- A post bonded to the back of a formed ABS skin, so that no screw shows from outside.
- Eight stand on the case's fascia. From its inner face to the steel frame behind is 18 mm; an M4 x 12 screw comes through 2 mm of frame into the post.
- Four stand on a service door of ABS sheet. From its inner face to the frame is 21 mm, and each post carries a magnet of 10 x 3 mm on its end.
- Load: a hood rests on the fascia with 40 N, across the posts; assume that one post takes it all.
- Indoors, with splashes of buffer and alcohol.
- 2,400 a year.

Solvent or ABS cement joins ABS to ABS best, so the post is ABS too. It is turned from rod and tapped, which needs no mould and leaves both ends square.

One length serves both places: 18 mm fills the gap behind the fascia, and 18 plus the 3 mm magnet fills the 21 behind the door.

The diameter is 14 mm. That gives a bonding ring of 141 mm² round the M4 hole and a seat wider than the 10 mm magnet. With 40 N across its end, the foot sees 40 x 18 = 720 N mm, or 2.7 MPa on a section modulus of 268 mm³.

The thread runs right through, so either end can be the foot. The screw reaches 10 mm into it, 2.5 diameters, which suits a thread in plastic.

The model, in build123d:

```python
"""Fascia boss."""

import math
from functools import cache
from build123d import *

PITCH = {2.5: 0.45, 3: 0.5, 4: 0.7, 5: 0.8, 6: 1, 8: 1.25}
SKIN = 4
FASCIA_DEPTH = 22
BOSS_D = 14
CUT = Mode.SUBTRACT
WAY = {"X": (1, 0, 0), "Y": (0, 1, 0), "Z": (0, 0, 1)}


def across(axis, at):
    """The sketch plane square to an axis. Its two coordinates are the other two axes, in the order x, y, z."""
    return {"X": Plane.YZ.offset(at), "Y": Plane.XZ.offset(-at), "Z": Plane.XY.offset(at)}[axis]


def pad(axis, span, sketch, mode=Mode.ADD, draft=0):
    """Extrudes a sketch along an axis from span[0] to span[1]; with draft it narrows on the way."""
    way = Vector(WAY[axis]) * math.copysign(1, span[1] - span[0])
    faces = [f if f.normal_at().dot(way) > 0 else -f for f in (across(axis, span[0]) * sketch).faces()]
    extrude(faces, amount=abs(span[1] - span[0]), dir=way, taper=draft, mode=mode)


def boss(axis, span, centres, diameter, mode=Mode.ADD, draft=0):
    with BuildSketch() as sketch:
        with Locations(*centres):
            Circle(diameter / 2)
    pad(axis, span, sketch.sketch, mode, draft)


def drill(axis, span, centres, diameter):
    boss(axis, span, centres, diameter, CUT)


def tap(axis, span, centres, size):
    """Blind tapped holes from span[0] to span[1]; the tap drill runs three pitches further."""
    drill(axis, span, centres, size)
    drill(axis, (span[0], span[1] + math.copysign(3 * PITCH[size], span[1] - span[0])), centres, size - PITCH[size])


def bonded_boss(length, size, diameter=BOSS_D):
    """Its foot at z = 0 is bonded to the skin. Up to six thread diameters long it is tapped right through, as here; a longer one is tapped in its top only."""
    with BuildPart() as post:
        boss("Z", (0, length), [(0, 0)], diameter)
        if length > 6 * size:
            tap("Z", (length, length - 3 * size), [(0, 0)], size)
        else:
            drill("Z", (0, length), [(0, 0)], size)
    return post.part


@cache
def make_fascia_boss():
    return bonded_boss(FASCIA_DEPTH - SKIN, 4)


result = make_fascia_boss()
```
